- Base between a dressing table's top and the mirror tower that stands on it.
- Datum: middle of the plinth's rear edge. A back rail stands 1 mm behind that edge.
- Tower: 356 wide and 76 mm deep, starting at the datum; 6.5 kg, with its centre of gravity about 270 mm up. Its load-bearing sides are 18 mm thick and run from 4 to 58 mm ahead of the datum. Its front board stands on the plinth from 58 to 76 mm ahead.
- The whole top, with the tower, can tilt back 60 degrees.
- Tabletop: 18 mm spruce, grain from left to right, with a cable opening 34 deep and 50 mm wide, centred 48 mm ahead and 100 mm left. A mains plug of 28 × 20 mm must pass.
- A keyboard begins 237 mm ahead.
- One a year; heated bedroom.

The tower needs a visible foot, so the plinth is wider than it by 40 mm at each side and 16 mm in front: 436 × 92 mm, from 18 mm spruce. Its grain runs from left to right like the tabletop's, so the two can be glued over the whole face and still move together.

Tilted back 60 degrees, the tower pulls with 64 N × 0.27 × sin 60° = 15 N m. The glue line should not carry that through to the tower, so four 5.5 mm holes let long screws pass from under the tabletop into the tower's sides. They are 169 mm from the middle, and 19 and 43 mm from the rear edge.

The cable opening repeats the one below it, so the plug meets no step between the two boards. The tower's front board covers the foremost 7 mm of the opening and leaves 27 mm, so the plug must go through with its 20 mm side from front to back. The upper edge is rounded to 10 mm except at the back, where the rail stands. All of it is routed in one set-up.

CAD program (OpenSCAD, mm):

```openscad
// Plinth.

$fn = 96;

BOARD = 18;                                  // edge-glued spruce
RISER_AT = [67, -100];                       // cable way into the tower, wide enough for a C13 plug
RISER = [34, 50, 8];
PLINTH_D = 92;
PLINTH_HALF = 218;
PLINTH_R = 14;
PLINTH_EDGE_R = 10;
TOWER_PLAY = 1;                              // gap to the back rail, so that the tower's back can slide out sideways
TOWER_X = BOARD + TOWER_PLAY;
TOWER_HALF = 178;
TOWER_BACK_T = 4;
TOWER_SIDE_W = 54;
FACE_X = TOWER_X + TOWER_BACK_T + TOWER_SIDE_W;
SCREW_HOLE = 5.5;
MID = BOARD / 2;
TOWER_PEGS = [TOWER_X + 19, FACE_X - 15];
eps = 0.1;

// A round post with its upper edge rounded over.
module post() {
    rotate_extrude()
        polygon(concat(
            [[0, 0], [PLINTH_R, 0]],
            [for (i = [0 : 24])
                let (a = i * 90 / 24)
                [PLINTH_R - PLINTH_EDGE_R + PLINTH_EDGE_R * cos(a),
                 BOARD - PLINTH_EDGE_R + PLINTH_EDGE_R * sin(a)]],
            [[0, BOARD]]
        ));
}

// The board, rounded at the front and the ends, cut square at the back.
module board() {
    difference() {
        hull()
            for (x = [-PLINTH_R, PLINTH_D - PLINTH_R], s = [-1, 1])
                translate([x, s * (PLINTH_HALF - PLINTH_R), 0])
                    post();
        translate([-3 * PLINTH_R, -PLINTH_HALF - 1, -1])
            cube([3 * PLINTH_R, 2 * PLINTH_HALF + 2, BOARD + 2]);
    }
}

module rounded_rectangle(w, h, r) {
    offset(r = r)
        square([w - 2 * r, h - 2 * r], center = true);
}

module plinth() {
    difference() {
        board();

        translate([RISER_AT[0] - TOWER_X, RISER_AT[1], -eps])
            linear_extrude(BOARD + 2 * eps)
                rounded_rectangle(RISER[0], RISER[1], RISER[2]);

        for (x = TOWER_PEGS, s = [-1, 1])
            translate([x - TOWER_X, s * (TOWER_HALF - MID), -eps])
                cylinder(d = SCREW_HOLE, h = BOARD + 2 * eps);
    }
}

plinth();
```
